- Clamps a sliding arm by hand, so that 100 N along the arm doesn't move it.
- Measured from the arm's top face, on the screw's axis: the arm is 6 mm thick with a 6.5 mm slot; below it is an aluminium floor from 6 to 10 mm down, tapped M6 x 1 through, with open space beneath.
- A steel washer 12 across and 1.6 thick lies on the arm.
- An indicator's rear cap, 7 mm across, comes along the arm toward the screw, its axis 10.5 mm up. It should get as close as it can.
- The indicator's 58 mm bezel follows, its edge 11 mm behind the cap's tip.
- Two 24 mm knobs stand 34 mm to either side, with tops up to 14.7 mm high.
- Dusty, dry workshop.
- 3,000 a year.

Two things compete here: grip, which wants a big knob, and the indicator, which wants the space.

The cap's top is 14 mm above the arm. A collar 10 mm across and 13 high, standing on the washer, lifts the knob's underside to 14.6, so the cap passes beneath and stops only at the collar, 5 mm from the axis. The bezel's edge is then 16 mm away. An 18 mm knob leaves 7 mm for a fingertip; a 24 mm one would leave 4.

Fingers give about 0.6 N m on that knob. At 0.5 N m the clamp is 0.5 / (0.2 x 0.006) = 417 N, and two faces at a friction of 0.15 hold 125 N.

The screw reaches 12 mm below its collar: 2 mm of relief, then 10 mm of thread. Washer, arm and floor take 11.6, so nearly all of the floor's thread is engaged. The screw is turned from C360 brass, with a diamond-knurled knob 5 mm high and a relief under the collar.

The part in FreeCAD (millimetres):

```python
"""Arm screw. z = 0 is the collar's face, on the washer, 1.6 mm above the arm's top; +z points down into the floor."""

from math import cos, pi, radians, sqrt

import FreeCAD as App
import Part
from FreeCAD import Vector

CLAMP_D, CLAMP_PITCH = 6, 1
KNOB_EDGE = 0.6
KNURL_PITCH, KNURL_ANGLE, KNURL_DEPTH = 1.2, 30, 0.3  # DIN 82 diamond knurl
CLAMP_KNOB, CLAMP_COLLAR, CLAMP_L = (18, 5), (10, 13), 12  # stands above the lock knobs and the indicator's cap

ORIGIN, X_AXIS, Z_AXIS = Vector(0, 0, 0), Vector(1, 0, 0), Vector(0, 0, 1)


def thread_relief(d, pitch):
    """Diameter and width of the groove between a thread and its shoulder."""
    return round(d - 1.4 * pitch, 1), max(2 * pitch, 1.5)


def threaded_end(d, pitch, length):
    """Relief, thread and chamfer, from a shoulder at z = 0."""
    relief_d, relief_w = thread_relief(d, pitch)
    chamfer = (d - relief_d) / 2
    relief = Part.makeCylinder(relief_d / 2, relief_w)
    thread = Part.makeCylinder(d / 2, length - relief_w - chamfer, Vector(0, 0, relief_w))
    tip = Part.makeCone(d / 2, relief_d / 2, chamfer, Vector(0, 0, length - chamfer))
    return relief.multiFuse([thread, tip])


def knurled(d, height, edge=KNOB_EDGE, pitch=KNURL_PITCH, depth=KNURL_DEPTH):
    """A chamfered disc with a diamond knurl, below z = 0."""
    grooves, groove = round(pi * d * cos(radians(KNURL_ANGLE)) / pitch), depth * sqrt(2)
    disc = Part.makeCylinder(d / 2, height, Vector(0, 0, -height))
    disc = disc.makeChamfer(edge, [e for e in disc.Edges if isinstance(e.Curve, Part.Circle)])
    for lean in (-KNURL_ANGLE, KNURL_ANGLE):
        cutter = Part.makeBox(groove, groove, 2 * height, Vector(-groove / 2, -groove / 2, -height))
        cutter = cutter.rotated(ORIGIN, Z_AXIS, 45).rotated(ORIGIN, X_AXIS, lean)
        cutter = cutter.translated(Vector(d / 2, 0, -height / 2))
        disc = disc.cut([cutter.rotated(ORIGIN, Z_AXIS, 360 * i / grooves) for i in range(grooves)])
    return disc


collar_d, collar_h = CLAMP_COLLAR
knob = knurled(*CLAMP_KNOB).translated(Vector(0, 0, -collar_h))
collar = Part.makeCylinder(collar_d / 2, collar_h, Vector(0, 0, -collar_h))
screw = knob.multiFuse([collar, threaded_end(CLAMP_D, CLAMP_PITCH, CLAMP_L)]).removeSplitter()

result = screw
Part.show(result)
```
